On this stacker the forks tilt on their carriage, and the tilt cylinder has to push against something. That is the cross beam between the carriage's two side plates.

Measured from the carriage's centre plane, the side plates' inner faces are at ±246. From their front edge they run back 103 at this height. The cylinder hangs between two lugs, 20 thick and centred at ±66.5, which are welded on top of the beam. Their feet run from 6 to 86 behind the front edge, and the cylinder's pins lie 40 above the feet.

The cylinder pushes horizontally, fore and aft, with 27 kN under the rated load and up to 51 kN at the relief valve's setting. Everything around is weldable structural steel. One a truck, 300 a year.

The push is horizontal, so the beam is a flat plate lying down, with its depth in the direction of the force: 492 long, 98 deep and 20 thick, laser cut from S355.

Each lug passes on 13.5 kN, 179.5 mm from its side plate: 2.4 kN m, or 76 MPa. The pins lie 50 mm above the plate's middle, so it is twisted too, by 0.68 kN m towards each side: 59 MPa in shear. Together that makes about 127 MPa, and 240 at the relief valve's setting, under the yield of 345 that S355 has at this thickness. The twist is why I don't go thinner, since its stress goes up with the inverse square of the thickness.

The beam starts flush with the side plates' front edge and stops 5 mm short of the rear one, which leaves room for a bead. It needs no holes.

The model, in CadQuery:

```python
"""Tilt beam. y counts from the truck's steering axis, so the side plates' front edge lies at y = 322; the beam's underside is at z = 0."""

import cadquery as cq

LEG_IN = 385
RAIL_H, RAIL_WALL, LEG_WALL = 45, 18, 16
RAIL_BACK = LEG_IN + RAIL_H
AXLE_IN = RAIL_BACK - LEG_WALL
STACK = 30
LEG_STACK = 32
PLATE_T = 20
REACH_OUT = AXLE_IN - LEG_STACK
REACH_IN = REACH_OUT - PLATE_T
MAST_OUT = REACH_IN
INNER_OUT = MAST_OUT - RAIL_WALL - STACK
CARRIAGE_OUT = INNER_OUT - RAIL_WALL - STACK
CARRIAGE_IN = CARRIAGE_OUT - PLATE_T
CARRIAGE_Y = (322, 425)

# takes the tilt cylinder's 27 kN to the carriage's sides
beam = (
    cq.Workplane("XY", origin=(0, CARRIAGE_Y[0], 0))
    .box(2 * CARRIAGE_IN, CARRIAGE_Y[1] - 5 - CARRIAGE_Y[0], PLATE_T, centered=(True, False, False))
)

result = beam
```
